- Four of these lift a complete, oil-filled transformer of up to 2,000 kg by crane; 2,000 a year.
- Each sits under the tank's steel rim, an angle with a flange and a leg. Datum: the corner between the flange's underside and the leg's outer face.
- The flange reaches 40 mm out. The leg is bare for 57 mm down; below that a 1.5 mm wall covers it, welded to the leg along its upper edge.
- The cover's lip hangs to 13 mm below the datum, between 49 and 55 mm out. The cover must still lift straight off.
- Along the tank, there are 40 mm between the last cooling fin and the tank's corner.
- A sling up to 24 mm thick is hung in by hand and must not slip off outward.
- Load: 4.9 kN upward per hook.
- Outdoors, painted surroundings, rain.

The sling pulls up, so the hook opens downward and is pushed against the flange instead of being pulled off it. A flat profile does this, laser cut from 12 mm S235 and welded to flange and leg.

The throat is 30 mm wide with 12 mm corner radii, to suit a 24 mm sling. Outside it, a nose hangs 26 mm below the throat's top and keeps the sling in. The back is cut away to pass under the cover's lip with about 6 mm to spare. A step in the inner edge, 4 mm deep from 52 mm below the datum, clears the wall's lap and the weld along its upper edge; a 1.5 mm step from 57 mm would sit on that weld. The upper corner has an 8 mm snipe, because a square one would foul the root radius of the rim, 7.5 mm on a rolled 70 × 45 × 5 angle.

Snipe and step leave the root on the leg 44 mm high, instead of 57 mm without them. The cover's edge turns the sling about 29° outward, so it pulls 2.7 kN outward besides the 4.9 kN up. With the sling at the throat's outer side, its middle is 44 mm out and 28 mm below the root's middle, and the root sees (4,900 × 44 + 2,700 × 28) / (12 × 44² / 6) + 2,700 / (12 × 44) = 80 MPa, a third of the yield strength of S235.

One weakness remains: the throat lies almost wholly under the cover's edge, so the slings need edge guards there.

The laser leaves the throat's edges square, and the sling folds over them round the 12 mm plate, where they could cut it. They are therefore rounded to 5 mm before the hook is welded on. The rounding ends on 7 mm bevels at the throat's mouth, which also lead the sling in. 5 mm is still less than the sling's thickness, so the slings' guards must reach through the throat too: round a 24 mm sling, it takes a sleeve 2 mm thick with 2 mm to spare.

The model, in FreeCAD:

```python
"""Lifting hook. Hangs under the rim's flange, toward +y; the snipe clears the rim's root radius, and the step the wall's lap and its weld."""

import math

import FreeCAD as App
import Part
from FreeCAD import Vector

WALL_Z = 226
WALL_H = 620
COVER_Z = 920  # top face
COVER_T = 6
UNDER_Z = COVER_Z - COVER_T
STOP = 6
RIM_Z = UNDER_Z - STOP
RIM_W = 45
RIM_T = 5
RIM_OUT = RIM_W - RIM_T
HOOK_T = 12
HOOK_H = 72
HOOK_REACH = 80
HOOK_ROOT, HOOK_MOUTH, HOOK_THROAT, HOOK_NECK, HOOK_BACK = 26, 30, 46, 44, 28
HOOK_SNIPE = 8
HOOK_STEP = 4
WELD_ROOM = 5  # above the wall's upper edge
HOOK_ROUND = 5  # of the edges that the sling folds over
HOOK_BEVEL = 7  # at the throat's mouth; wider than the rounding, which ends on it


def outline(points, x):
    """A closed outline; a third number rounds that corner."""
    corners = [Vector(x, p[0], p[1]) for p in points]
    edges = []
    last = corners[0]
    for i in range(1, len(corners)):
        corner = corners[i]
        if len(points[i]) == 2:
            edges.append(Part.LineSegment(last, corner).toShape())
            last = corner
            continue
        radius = points[i][2]
        before = (corners[i - 1] - corner).normalize()
        after = (corners[(i + 1) % len(corners)] - corner).normalize()
        half = before.getAngle(after) / 2
        setback = radius / math.tan(half)
        start = corner + before * setback
        middle = corner + (before + after).normalize() * (radius / math.sin(half) - radius)
        end = corner + after * setback
        edges.append(Part.LineSegment(last, start).toShape())
        edges.append(Part.Arc(start, middle, end).toShape())
        last = end
    edges.append(Part.LineSegment(last, corners[0]).toShape())
    return Part.Face(Part.Wire(edges))


lap, nose = WALL_Z + WALL_H - (RIM_Z - RIM_T), HOOK_ROOT + HOOK_MOUTH
step = lap + WELD_ROOM
root = [(HOOK_SNIPE, 0), (0, -HOOK_SNIPE), (0, step), (HOOK_STEP, step), (HOOK_STEP, -HOOK_H)]
throat = [(HOOK_ROOT - HOOK_BEVEL, -HOOK_H), (HOOK_ROOT, HOOK_BEVEL - HOOK_H), (HOOK_ROOT, -HOOK_THROAT, 12),
          (nose, -HOOK_THROAT, 12), (nose, HOOK_BEVEL - HOOK_H), (nose + HOOK_BEVEL, -HOOK_H)]
back = [(HOOK_REACH, -HOOK_H, 4), (HOOK_REACH, -HOOK_BACK, 4), (HOOK_NECK, -HOOK_BACK, 22), (RIM_OUT, 0)]
hook = outline(root + throat + back, -HOOK_T / 2).extrude(Vector(HOOK_T, 0, 0))

# The throat's edges on both faces of the plate, above the bevels
folds = [edge for edge in hook.Edges if edge.BoundBox.XLength < 1
         and all(HOOK_ROOT - 0.1 < v.Y < nose + 0.1 and v.Z < 0.1 - HOOK_THROAT for v in edge.Vertexes)]
hook = hook.makeFillet(HOOK_ROUND, folds).Solids[0]

result = hook
Part.show(result)
```
